Two upright M8 studs carry an open case door, and the 5 mm polyethylene wall they pass through is too soft to keep them from leaning, so a hidden part inside the shell must tie them together. Taking the studs' common axis as datum, with heights from the middle of the case, the wall's inner faces lie at 135 and -209 mm, and below each the stud ends in a round coupling nut, 11 mm across and 20 long; the lower hinge pocket bulges 15 mm inboard of the axis, the case mouth begins at 30 mm, and the end wall is 7 mm in front. The door pushes each stud sideways with 71 N, about 13 mm above its nut, in damp air, and 3,000 parts are needed a year.

The part has to hold two nuts in line and pass the pocket between them. I laser cut it from 5 mm stainless 304 plate, which needs no coating and welds to stainless nuts.

A web 10 mm wide runs from 18 to 28 mm inboard. That leaves 3 mm to the pocket and 2 to the mouth. At each stud an arm reaches out to the nut's surface, 5.5 mm from the axis.

The arms are 23 mm high. The nut sits 3 mm below the arm's top edge and is welded along its 20 mm. Tightening the stud therefore pulls the arm, not the nut, against the shell.

Each stud brings 71 × 13 = 920 N·mm. On the web's weaker side, 10 × 5² / 6 = 42 mm³, that is 22 MPa.

The model, in CadQuery:

```python
"""Hinge bar. x from the studs' axis, inboard negative, y up the case from its middle, z toward the end wall from the plate's inner face,
so the studs' axis lies at z = 2.5, mid-plate; its two arms bear under the shell and carry the studs' nuts."""

import cadquery as cq

BODY_WALL = 5
LUG_Z = (-122, 140)
HINGE_NOTCH_Z = (-204, 222)
BAR_T, BAR_W, BAR_REACH, STUD_NUT_D, STUD_NUT_L, STUD_NUT_DROP = 5, 10, 28, 11, 20, 3  # inside the shell, keeps the two studs upright
STUD_Z = (HINGE_NOTCH_Z[0], LUG_Z[1])

low, high = (z - BODY_WALL for z in STUD_Z)
arm = STUD_NUT_DROP + STUD_NUT_L
bar = (
    cq.Workplane("XY")
    .polyline([
        (-BAR_REACH, low - arm),
        (-STUD_NUT_D / 2, low - arm),
        (-STUD_NUT_D / 2, low),
        (BAR_W - BAR_REACH, low),
        (BAR_W - BAR_REACH, high - arm),
        (-STUD_NUT_D / 2, high - arm),
        (-STUD_NUT_D / 2, high),
        (-BAR_REACH, high),
    ])
    .close()
    .extrude(BAR_T)
    .edges("|Z")
    .edges("not >X")
    .fillet(3)
)

result = bar
```
